A robot's shoulder barrel is open at one end, where technicians reach the drive board. It needs a lid that students can lean on and that looks finished.

- Barrel rim: flat, Ø119 outside, painted aluminium.
- Fixing points: four M3 threads, 8 mm deep, on a Ø107 circle, 90° apart.
- Seal: 2 mm closed-cell foam on the rim, to be squeezed to 1.2 mm and no further. It pushes back with about 0.23 N per mm.
- Inside: wires loop up to 22 mm above the rim, within 20 mm of the axis and again 43 mm from it, where the supply wires, a bundle some 6 mm thick, arch over to their socket.
- Outside: people work beside it, so no sharp edges or standing screw heads.
- IP54, indoors. It comes off for each service.
- 2,000 a year.

At 2,000 a year a mould pays, and PC-ABS is tough enough for knocks. The cap is a shell with 2.5 mm walls, 2.1 mm round the screw pockets and up to 3.2 mm in the crown.

- Its Ø119 skirt continues the barrel and tapers by 1.7°, which frees it from the mould.
- A 5 mm rounded edge leads into a shallow cone, 30.5 mm high in all. That clears the wires near the axis by 4.7 mm, and a cone is stiffer than a flat lid.
- The supply wires set the height. At 43 mm from the axis the cone's underside is 23.5 mm above the barrel's rim, and they reach 22 mm, so the cap clears them by 1.5 mm. With skirt and crown 3 mm lower it would press on them by 1.4 mm.
- The screws sit in pockets sunk to a 2.5 mm floor and open to the side, so no head stands out and a straight pull forms them. People beside the robot can touch their mouths, which would be sharp if left plain, so these have a 1 mm radius all round. A 0.3 mm radius round each floor lets it run on without a corner, and leaves a flat of Ø6 for the Ø5.5 screw head.
- Under each screw a Ø6.2 collar reaches 1.2 mm below the rim, through the foam. The screw clamps solid on the casting, and the collar sets the squeeze. The foam pushes back with about 83 N in all, some 21 N a screw.
- The gate is at the centre of the crown. A dish 0.7 mm deep surrounds its pip.

The model, in CadQuery:

```python
"""Shoulder cap. z = 0 is the foot of its skirt, 1.2 mm above the barrel's rim, and z points out of the barrel."""

import math
import cadquery as cq

SHOULDER_CAP_R = 59.5
GASKET_GAP = 1.2
COVER_WALL = 2.5
COVER_FLOOR = 2.5
STOP_D = 6.2
MOUTH_R, FLOOR_R = 1, 0.3  # radii at the mouth of a screw pocket, for people's hands, and round its floor
DIMPLE_D, DIMPLE_DEPTH = 14, 0.7  # the dish in the crown
CLEARANCE = {3: 3.4}

SHOULDER_SCREWS = cq.Workplane("XY").polarArray(SHOULDER_CAP_R - 6, 0, 360, 4)


def lug(r, z0, z1, draft):
    """A boss or pocket round a cover screw that runs out to the wall."""
    grown = r + (z1 - z0) * math.tan(math.radians(draft))
    return (
        cq.Workplane("XY", origin=(0, 0, z0))
        .moveTo(0, r).threePointArc((-r, 0), (0, -r)).lineTo(20, -r).lineTo(20, r).close()
        .workplane(offset=z1 - z0)
        .moveTo(0, grown).threePointArc((-grown, 0), (0, -grown)).lineTo(20, -grown).lineTo(20, grown).close()
        .loft(ruled=True)
    )


def cap_profile(r, skirt, crown, edge, wall, flat, dimple=0.0):
    """A drafted skirt, a rounded edge and a shallow cone, whose top is flat, or dished round the pip of the gate."""
    z0, top = -1 if wall else 0, crown - wall - (dimple if wall else 0)
    dish = [(flat - 1, top - dimple), (2.5, top - dimple), (2, top)] if dimple and not wall else []
    corner = (r - wall - 0.03 * (skirt - wall), skirt - wall)
    points = [(0, z0), (r - wall - 0.03 * z0, z0), corner, (flat, top), *dish, (0, top), (0, z0)]
    return (
        cq.Sketch()
        .polygon(points)
        .vertices(cq.selectors.NearestToPointSelector((*corner, 0)))
        .fillet(edge - wall)
        .reset()
    )


def shoulder_cap_body(wall=0.0):
    """Its height clears the supply wires, which reach 22 above the barrel's rim at 43 from the axis."""
    return (
        cq.Workplane("XZ")
        .placeSketch(cap_profile(SHOULDER_CAP_R, 23, 30.5, 5, wall, DIMPLE_D / 2, DIMPLE_DEPTH))
        .revolve(360, (0, 0, 0), (0, 1, 0))
        .rotate((0, 0, 0), (0, 0, 1), 45)
    )


def pocket(top):
    """A screw's pocket. The radius round its floor makes its mouth one smooth edge."""
    room = lug(3.3, COVER_FLOOR, top, 1.5)
    return room.faces("<Z").edges("not >X").fillet(FLOOR_R)  # all but the far end, which lies outside the cap


def at_screws(part):
    return SHOULDER_SCREWS.eachpoint(lambda loc: part.val().moved(loc))


def lies_on(solid, edge):
    """Whether an edge runs in the skin of a solid."""
    points = [cq.Vertex.makeVertex(*edge.positionAt(t).toTuple()) for t in (0.3, 0.7)]
    return all(min(p.distance(shell) for shell in solid.Shells()) < 1e-3 for p in points)


hole = CLEARANCE[3]

skin = shoulder_cap_body()
height = skin.val().BoundingBox().zmax + 1
pockets = at_screws(pocket(height))

cover = skin.cut(pockets)
cover = cover.edges().filter(
    lambda e: lies_on(skin.val(), e) and any(lies_on(p, e) for p in pockets.vals())
).fillet(MOUTH_R)
cover = cover.cut(shoulder_cap_body(COVER_WALL).cut(at_screws(lug(5.3, -2, height, 1.5))))

# Collars that pass through a gasket, so that the screws clamp solid and squeeze its foam by 0.8.
cover = cover.union(SHOULDER_SCREWS.circle(STOP_D / 2).extrude(-GASKET_GAP))
cover = cover.cut(SHOULDER_SCREWS.circle(hole / 2).extrude(COVER_FLOOR + 1, both=True))

result = cover
```
